Half of a robot's upper forearm cover, on the side toward the body. Datum: elbow hinge; x along it toward the body, y rearward, z up.

- The other half meets it at x = 0. It has holes for 2.9 mm screws at (y, z) = (−21, −55), (−21, −71) and (48, −60).
- A metal fork plate inside has its outer face at x = 27.5, with M3 threads at y = 0, z = ±13.
- The elbow's tongue, 29 mm in radius, fills x = 0 to 22.
- A 5 mm cable leaves the tongue's rear through a slot at x = 0, and runs on into the forearm.
- A 40 mm cap snaps on over those threads: two 5.8 mm pegs, barbs 7.2 mm across, catching 6.5 mm below its seat.
- A sleeve continues the forearm at z = −80: x to 52, y from −33 to 59.
- The elbow bends 110° forward without touching the upper arm. That arm turns ±80° about y = 12; its swept radius grows from 42 mm at z = 39 to 58 mm at z = 75.
- 60 a year.

What shapes this cover is the bent elbow. The upper arm widens upward and may be twisted, so it sweeps a cone of atan(16/36) = 24°. The forearm's crease falls away at the same 24°, and the shell clears the arm at any twist.

Beside the tongue the shell rises into a round cheek, 33 mm in radius, that starts at x = 22.7. This leaves the tongue 0.7 mm.

Such a form has undercuts all round, so it is printed in PA12 powder with 2.5 mm walls, then sanded and painted.

Two 11 mm bosses in the cheek stand on the fork plate. M3 screws clamp them through 3.5 mm of nylon, which ties the cover to metal. The cut that clears the elbow ends level with the plate's face, at x = 27.5. If it ran on to x = 27.8, both bosses would miss the plate by 0.3 mm, and only 3.2 mm of nylon would be left under the heads. The same 6.2 mm pockets take the cap's pegs, with a wider groove below for the barbs, so the cap hides the screws. Three 9 mm bosses carry the screws into the other half, with their heads sunk on this side, where guests rarely look.

CAD program (CadQuery, mm):

```python
"""Right forearm inner. Here y = 0 is the upper arm's twist axis, 12 behind the elbow hinge; x and z count from the hinge."""

import math
import cadquery as cq


def polar(radius, degrees, x=0, y=0):
    return x + radius * math.cos(math.radians(degrees)), y + radius * math.sin(math.radians(degrees))


CENTRE = [(0, 0)]
HINGE_AHEAD = 12  # elbow and nod axes lie ahead of the twist axes
RANGE = {"elbow": (0, 110)}
QUARTER = 12  # points to a quarter of a section
THIN_WALL = 2.5
SEAM = 0.3  # each side of a seam

TONGUE_R = 29
TONGUE_HALF = 22
EAR_R = 33
ELBOW_EAR = [(EAR_R, TONGUE_HALF + 0.7), (EAR_R, 33), (30, 43), (22, 50)]
CREASE_SLOPE = 24  # the forearm's crease falls away by so many degrees, and clears the upper arm at every twist
SLEEVE_Z = -80  # seam round the forearm, from the elbow
# levels of the body: z, half its width, its depth before and behind, fullness n
FOREARM_TOP = ((SLEEVE_Z + SEAM, 52, 45, 47, 2.4), (-55, 53, 45, 47, 2.5), (-30, 50, 43, 42, 2.7), (-8, 45, 38, 30, 3))
CLEAR = {3: 3.4}
CAP_BORE, CAP_CATCH, CAP_BARB = 6.2, 6.5, 0.5  # a round cap snaps into two screw pockets: their bore, the depth of their ledge, and how far the barb passes under it
HORN_TOP = 22.5
FORK_T = 5
EAR_BOLTS = [(-HINGE_AHEAD, z) for z in (13, -13)]
FORK = [(-HINGE_AHEAD - 18, 18, 18), (-HINGE_AHEAD + 18, 18, 17), (12, -40, 30), (12, -88, 6), (-12, -88, 6), (-14, -40, 30), (-HINGE_AHEAD - 18, -12, 18)]
FOREARM_BOLTS = [(-33, -55), (-33, -71), (36, -60)]
FAR = 2000  # further than any piece reaches
SIDE = cq.Workplane("YZ")  # y across, z up; extrudes to the robot's left
HINGE = cq.Workplane("YZ", origin=(0, -HINGE_AHEAD, 0))


def rounded(workplane, points):
    """The outline through corners (x, y) or (x, y, radius), drawn on the workplane."""
    runs = []
    for a, b, c in zip(points[-1:] + points[:-1], points, points[1:] + points[:1]):
        tip, radius = cq.Vector(b[0], b[1]), b[2] if len(b) > 2 else 0
        if not radius:
            runs.append([tip])
            continue
        u, v = [(cq.Vector(p[0], p[1]) - tip).normalized() for p in (a, c)]
        half = u.getAngle(v) / 2
        reach = radius / math.tan(half)
        runs.append([tip + u * reach, tip + (u + v).normalized() * (radius / math.sin(half) - radius), tip + v * reach])
    outline = workplane.moveTo(runs[-1][-1].x, runs[-1][-1].y)
    for run in runs:
        outline = outline.lineTo(run[0].x, run[0].y)
        if len(run) > 1:
            outline = outline.threePointArc(run[1], run[2])
    return outline.close()


def slab(x=(-FAR, FAR), y=(-FAR, FAR), z=(-FAR, FAR)):
    """The box between these bounds."""
    return cq.Workplane("XY").box(x[1] - x[0], y[1] - y[0], z[1] - z[0], centered=False).translate((x[0], y[0], z[0]))


def rods(d, spots, start, end, plane=SIDE):
    """Cylinders at the spots of a plane, between two levels: bosses to add, or holes to cut."""
    return plane.workplane(offset=start).pushPoints(spots).circle(d / 2).extrude(end - start)


def levels(rows, step):
    """Rows at even steps, on curves that pass through the given ones and never overshoot them."""
    runs = [math.hypot(b[0] - a[0], max(abs(b[i] - a[i]) for i in (1, 2, 3))) for a, b in zip(rows, rows[1:])]
    rates = [[(v - u) / h for u, v in zip(a, b)] for a, b, h in zip(rows, rows[1:], runs)]
    slopes = [rates[0], *([2 * p * q / (p + q) if p * q > 0 else 0 for p, q in zip(a, b)] for a, b in zip(rates, rates[1:])), rates[-1]]
    starts, out = [sum(runs[:k]) for k in range(len(runs) + 1)], []
    count = min(max(round(starts[-1] / step), 5), 36)
    for i in range(count + 1):
        s = i * starts[-1] / count
        k = max(k for k in range(len(runs)) if starts[k] <= s)
        t, h = (s - starts[k]) / runs[k], runs[k]
        out.append([(1 + 2 * t) * (1 - t) ** 2 * a + t * (1 - t) ** 2 * h * p + t * t * (3 - 2 * t) * b + t * t * (t - 1) * h * q for a, b, p, q in zip(rows[k], rows[k + 1], slopes[k], slopes[k + 1])])
    return out


def quarter(half, depth, n):
    """Points on a quarter of a rounded section, from its side toward its middle."""
    ways = [polar(1, 90 * k / QUARTER) for k in range(QUARTER + 1)]
    return [(half * c / r, depth * s / r) for c, s in ways for r in [(abs(c) ** n + abs(s) ** n) ** (1 / n)]]


def section(level):
    """Points round one level, anticlockwise."""
    z, half, front, back, n = level
    arc = [(u, -v) for u, v in quarter(half, front, n)[::-1]] + quarter(half, back, n)[1:]
    points = arc + [(-u, v) for u, v in arc[-2:0:-1]]
    return [cq.Vector(u, v, z) for u, v in points]


def wire_through(points):
    return cq.Wire.assembleEdges([cq.Edge.makeSpline(points, periodic=True, parameters=list(range(len(points) + 1)))])


def body(rows, wall=0.0, shut=(False, False), step=12):
    """The smooth solid through the rows; with wall, all that lies so far inside it. It stops a wall short of a shut end, and runs on past an open one."""
    grid = [section(level) for level in levels(rows, step)]
    if wall:
        rings = []
        for i, ring in enumerate(grid):
            below, above = grid[max(i - 1, 0)], grid[min(i + 1, len(grid) - 1)]
            ways = [(q - p).normalized() for p, q in zip(ring, ring[1:] + ring[:1])]
            ways = [ways[-1], *ways]
            rings.append([p - (ways[j] + ways[j + 1]).cross(above[j] - below[j]).normalized() * wall for j, p in enumerate(ring)])
        for end, way, closed in ((0, 1, shut[0]), (-1, -1, shut[1])):
            level = grid[end][0].z + way * (wall if closed else -0.5)
            rings[end] = [cq.Vector(p.x, p.y, level) if closed else p + (q - p) * ((level - p.z) / (q.z - p.z)) for p, q in zip(rings[end], rings[end + way])]
        grid = rings
    return cq.Workplane(obj=cq.Solid.makeLoft([wire_through(ring) for ring in grid]))


def ear(profile, wall=0.0):
    """A round cheek about the hinge, or the room in it."""
    (r0, h0), (r1, h1), (r2, h2), (r3, h3) = profile
    points = [(h0 - wall, 0), (h0 - wall, r0 - wall), (h1, r1 - wall, 4), (h2 - wall, r2 - wall, 4), (h3 - wall, r3 - wall / 2), (h3 - wall, 0)]
    return rounded(cq.Workplane("XY", origin=(0, -HINGE_AHEAD, 0)), points).revolve(360, (0, 0), (1, 0))


def bent_elbow(points, start, end):
    """A side outline of the upper arm, as the forearm sees it with the elbow fully bent, drawn out between two levels."""
    return (
        HINGE.workplane(offset=start)
        .polyline(points)
        .close()
        .extrude(end - start)
        .rotate((0, -HINGE_AHEAD, 0), (1, -HINGE_AHEAD, 0), RANGE["elbow"][1])
    )


def upper(grow):
    x, y = -31.5 - grow, 34.5 - grow
    return bent_elbow([(x, y), (80, y), (80, 120), polar(95, 90 + CREASE_SLOPE, x, y)], -70, 70)


def middle(grow):
    return bent_elbow([(-30.2 - grow, 5), (80, 5), (80, 120), (-30.2 - grow, 120)], -5, TONGUE_HALF + (0.1 if grow else 0.7))


room = (
    body(FOREARM_TOP, THIN_WALL, (False, True))
    .union(ear(ELBOW_EAR, THIN_WALL))
    .cut(upper(THIN_WALL))
    .cut(middle(THIN_WALL))
)

fork_face = HORN_TOP + FORK_T
ear_face = ELBOW_EAR[-1][1]

# the half on +x, with its bosses
half = (
    body(FOREARM_TOP)
    .union(ear(ELBOW_EAR))
    .intersect(slab(x=(SEAM / 2, FAR)))
    .cut(room)
    .union(rods(9, FOREARM_BOLTS, 0, 60).intersect(body(FOREARM_TOP, 1)))
    .union(rods(11, EAR_BOLTS, fork_face, ear_face - 1))
)

# room for the upper arm and its tongue
half = (
    half.cut(upper(0))
    .cut(middle(0))
    .cut(rods(2 * TONGUE_R + 3, CENTRE, -5, TONGUE_HALF + 0.7, HINGE))
    .cut(rods(60, CENTRE, -5, fork_face, HINGE).intersect(slab(y=(-33, 16))))  # ends at the fork plate's face, on which the bosses stand
    .cut(rods(2 * TONGUE_R + 13, CENTRE, -5, 4, HINGE).intersect(slab(y=(0, FAR))))  # the cable's way when the elbow is bent
    .cut(rounded(SIDE, FORK).offset2D(0.4).extrude(fork_face))
)

# screw pockets from the seat out through the face, with a ledge for the barbs of a cap
seat = fork_face + 3.5
half = (
    half.cut(rods(CLEAR[3], EAR_BOLTS, 0, ear_face))
    .cut(rods(CAP_BORE, EAR_BOLTS, seat, ear_face + 10))
    .cut(rods(CAP_BORE + 2 * CAP_BARB + 0.4, EAR_BOLTS, seat, ear_face - CAP_CATCH + 0.05))
    .cut(rods(CLEAR[3], FOREARM_BOLTS, 0, 60))
    .cut(rods(6.2, FOREARM_BOLTS, 3, 60))
)

result = cq.Workplane(obj=max(half.solids().vals(), key=lambda solid: solid.Volume()))
```
